A gripper is built on a flat plate, 3 mm thick, that lies on the axis of the servo horn which rolls it. Two of these pieces, one on each face of the plate, tie it to the horn. The horn is 20 mm across with M3 threads on a 14 mm circle, and its centre screw has a head 5.5 mm across and 3 mm high. The plate has M3 clearance holes 11 mm from the horn's face and 5.5 mm either side of the axis. Gripper and load bend the connection with 0.15 N m, and a blocked roll drive can twist it with 1 N m. That makes 1,000 a year.

Each piece turns the corner from horn to plate, so it is a small angle: a foot with one screw into the horn, a leg with two through the plate. Clamping from both faces keeps the plate centred on the axis.

The foot's hole is 5.5 mm above the leg's underside; with half the plate's thickness that gives the horn's 7 mm radius. Foot and leg are 19 mm wide, just inside the horn, with rounded corners.

The horn's centre screw would foul the bend, so a notch 6.5 mm wide is cut through it. If it ended with the bend, 3 mm from the horn's face, it would stop just where the screw's head ends, and a small error in the fold would set the leg against the head and hold the foot off the horn. So the notch reaches 4 mm along the leg, which gives 1 mm of room. Its width leaves 12.5 mm of sheet. Bending pulls each foot with 0.15 N m / 14 mm = 11 N on a lever of under 5 mm, so 1.5 mm sheet sees 55 x 6 / (12.5 x 1.5²) = 12 MPa.

A blocked roll drive asks more. It pushes each foot's screw sideways with 1 N m / 14 mm = 71 N, 4.75 mm above the middle of the leg's sheet, and so twists the leg with 340 N mm. The two strips beside the notch, 12.75 mm apart between their middles, carry that as 27 N up and 27 N down. On a lever of at most 11 mm, to the leg's screws, a strip 6.25 mm wide sees 297 x 6 / (6.25 x 1.5²) = 127 MPa, against a yield of 193 MPa.

Aluminium 5052-H32, laser-cut and folded once, needs no special tool.

The model, in FreeCAD:

```python
"""Half mount. Its foot lies on the horn at x = 0, its leg on the gripper plate at z = 0."""

import math

import FreeCAD as App
import Part
from FreeCAD import Vector

T = 2                       # default only, this piece's sheet is MOUNT_T; each bend has an inside radius of one thickness
M3_HOLE = 3.2
HORN_CIRCLE = 14
GRIP_T, MOUNT_T = 3, 1.5
MOUNT_W, MOUNT_L, MOUNT_H, MOUNT_X, MOUNT_Y = 19, 15, 10.5, 11, 5.5


def both_sides(points):
    return [(x, s * y) for x, y in points for s in (1, -1)]


def angle_section(a, b, t=T):
    """A right-angled bend with its outer corner at the origin and legs a along x, b along y."""
    c = 2 * t                                   # both arcs are centred on (c, c)
    outer_mid = c - 2 * t * math.sqrt(0.5)
    inner_mid = c - t * math.sqrt(0.5)
    outer = Part.Arc(Vector(0, c, 0), Vector(outer_mid, outer_mid, 0), Vector(c, 0, 0))
    inner = Part.Arc(Vector(c, t, 0), Vector(inner_mid, inner_mid, 0), Vector(t, c, 0))
    edges = [
        outer.toShape(),
        Part.makeLine(Vector(c, 0, 0), Vector(a, 0, 0)),
        Part.makeLine(Vector(a, 0, 0), Vector(a, t, 0)),
        Part.makeLine(Vector(a, t, 0), Vector(c, t, 0)),
        inner.toShape(),
        Part.makeLine(Vector(t, c, 0), Vector(t, b, 0)),
        Part.makeLine(Vector(t, b, 0), Vector(0, b, 0)),
        Part.makeLine(Vector(0, b, 0), Vector(0, c, 0)),
    ]
    return Part.Face(Part.Wire(edges))


section = angle_section(MOUNT_L, MOUNT_H, MOUNT_T).rotated(Vector(0, 0, 0), Vector(1, 0, 0), 90)
mount = section.translated(Vector(0, -MOUNT_W / 2, 0)).extrude(Vector(0, MOUNT_W, 0))

# corners of the foot, then of the leg
mount = mount.makeFillet(6, [e for e in mount.Edges
                             if e.CenterOfMass.z > MOUNT_H - 0.01
                             and abs(e.CenterOfMass.y) > MOUNT_W / 2 - 0.01])
mount = mount.makeFillet(2, [e for e in mount.Edges
                             if e.CenterOfMass.x > MOUNT_L - 0.01
                             and abs(e.CenterOfMass.y) > MOUNT_W / 2 - 0.01])

# notch for the horn's centre screw, 4 along the leg
mount = mount.cut(Part.makeBox(8, 6.5, 4 * MOUNT_T, Vector(-4, -3.25, -2 * MOUNT_T)))

holes = [Part.makeCylinder(M3_HOLE / 2, MOUNT_T + 2,
                           Vector(-1, 0, (HORN_CIRCLE - GRIP_T) / 2), Vector(1, 0, 0))]
for x, y in both_sides([(MOUNT_X, MOUNT_Y)]):
    holes.append(Part.makeCylinder(M3_HOLE / 2, MOUNT_T + 2, Vector(x, y, -1)))
mount = mount.cut(holes)

result = mount.removeSplitter()
Part.show(result)
```
